Three hubs in each drive unit, a pinion and two chain sprockets, need something to keep them on their shafts. One part should serve all three.

The shafts are 25, 32 and 38 mm in diameter and end 1 mm inside the hub's face. Each has an M10 thread in its centre, 22 mm deep. The largest keyways, two in the 38 mm bore, are 10 mm wide and reach 22.3 mm from the axis, or 22.9 mm at their corners. The smallest hub face is a sprocket's, 70 mm across.

Beyond the hub's face there is a sheet metal guard, only 14 mm away at the tightest place, and everything on the shaft turns. Assume 25 kN from the tightened screw. Oil mist, indoors. We use 36 a year.

The largest bore sets the diameter and the guard sets the thickness. At 50 mm across with 1 mm chamfers, the flat reaches 24 mm from the axis. That gives a 5 mm land round the 38 mm bore, and 1.1 mm still bears at the corners of the keyways. The land is about 610 mm², so 25 kN presses with some 41 MPa.

The washer is 10 mm thick, and its M10 screw is countersunk flush. That leaves 4 mm to the guard. A hexagon head would add 6.4 mm and strike it. The countersink is 5.7 mm deep, with 4.3 mm of straight hole below it.

C45 is stiff enough to bridge the 1 mm gap over the shaft's end without dishing. The disc is turned from bar and blackened, which is protection enough in oil mist and leaves the faces true.

The part in CadQuery (millimetres):

```python
"""End washer. Holds a sprocket or a pinion on its shaft end"""

import cadquery as cq

CLEAR = {4: 4.5, 5: 5.5, 6: 6.6, 8: 9, 10: 11, 12: 13.5, 16: 17.5}  # ISO 273 medium
SUNK = {8: 17.92, 10: 22.4, 16: 33.6}  # ISO 10642 heads
WASHER_D, WASHER_T = 50, 10
LEAD_IN = 1

d = WASHER_D
t = WASHER_T

result = (
    cq.Workplane("XY")
    .circle(d / 2)
    .extrude(t)
    .edges("%CIRCLE")
    .chamfer(LEAD_IN)
    .faces(">Z")
    .workplane(origin=(0, 0, t))
    .cskHole(CLEAR[10], SUNK[10], 90)
)
```
